The side walls of our air shower are cabinets, two in a row on each side. This part is the half shell at the joint: the end wall that faces the next cabinet, and half of the back.

A cabinet is 1,000 mm long, 225 thick and 2,130 high. Measure from its foot, its passage face and the joint. The other half shell meets this one 500 mm from the joint, at a flange turned 25 mm inward. M6 bolts tie neighbouring end walls together, 100 mm from the passage face, at heights of 280 and 1,850.

Between 505 and 1,580 mm up, the fan puts 750 Pa on the back. A stiffener supports the back from 215 to 285 mm from the joint. Eight half shells of this size go into a cabin that may weigh 540 kg shipped, so mass counts. Both cabinets at a joint need one: 800 a year.

End wall, back and seam flange are one folded sheet, so the cabinet's corner has no seam to seal. It is DC01, laser cut, folded, and powder coated after welding.

Pressure and mass settle the thickness. The widest unsupported strip of the back is 215 mm, and 0.00075 x 215² / 8 = 4.3 N·mm per mm of height. Over 1.2² / 6 = 0.24 mm² that is 18 MPa, so 1.2 mm will do. Going to 2 mm would add 10 kg to each shell, 80 kg to the cabin.

The two bolt holes, 6.6 mm for M6, lie below and above the pressurised height, so they let none of that air out. Each is also 280 mm from its end of the sheet. Turned upside down, the same piece therefore becomes the opposite half shell for the cabinet across the joint, and its holes still line up. One blank and one folding programme serve both.

CAD program (FreeCAD, mm):

```python
"""Joint skin. Serves on both sides of a joint between cabinets, once upside down.

x counts from the seam with the other half shell, so the joint lies at x = 500;
y counts from the passage face, and z from 50 mm below the cabinet's foot.
"""

import FreeCAD as App
import Part
from FreeCAD import Vector

DEPTH = 2000
HEIGHT = 2180
BASE_H = 50
WALL = 225  # thickness of a side cabinet
MODULE = DEPTH / 2  # length of a side cabinet
SHEET = 1.2  # thickness of the sheet
LONG_RADIUS = 3  # inside the bends that the long brake makes
CLEAR = {3: 3.4, 4: 4.5, 5: 5.5, 6: 6.6, 8: 9, 10: 11, 16: 17.5}  # ISO 273 medium
SEAM_FLANGE = 25
JOINT_BOLT_Y, JOINT_BOLT_Z = 100, (330, 1900)  # below and above the plenums


def cabinet_skin():
    """The right half of a cabinet's shell: end wall, side and seam flange in one sheet."""
    up = Vector(0, 0, 1)
    end = MODULE / 2
    seam = WALL - SEAM_FLANGE
    outside = LONG_RADIUS + SHEET
    right = Vector(end - outside, WALL - outside, BASE_H)  # centres of the bends
    left = Vector(outside, WALL - outside, BASE_H)

    def line(x1, y1, x2, y2):
        return Part.makeLine(Vector(x1, y1, BASE_H), Vector(x2, y2, BASE_H))

    profile = Part.Wire([
        line(end, 0, end, right.y),
        Part.makeCircle(outside, right, up, 0, 90),
        line(right.x, WALL, left.x, WALL),
        Part.makeCircle(outside, left, up, 90, 180),
        line(0, left.y, 0, seam),
        line(0, seam, SHEET, seam),
        line(SHEET, seam, SHEET, left.y),
        Part.makeCircle(LONG_RADIUS, left, up, 90, 180),
        line(left.x, WALL - SHEET, right.x, WALL - SHEET),
        Part.makeCircle(LONG_RADIUS, right, up, 0, 90),
        line(end - SHEET, right.y, end - SHEET, 0),
        line(end - SHEET, 0, end, 0),
    ])
    return Part.Face(profile).extrude(Vector(0, 0, HEIGHT - BASE_H))


def pierce(shape, places, diameter, reach=5):
    """Holes through what lies within reach of each place, along x."""
    holes = [
        Part.makeCylinder(diameter / 2, 2 * reach, place - Vector(reach, 0, 0), Vector(1, 0, 0))
        for place in places
    ]
    return shape.cut(holes)


skin = cabinet_skin()
skin = pierce(skin, [Vector(MODULE / 2, JOINT_BOLT_Y, z) for z in JOINT_BOLT_Z], CLEAR[6])

result = skin
Part.show(result)
```
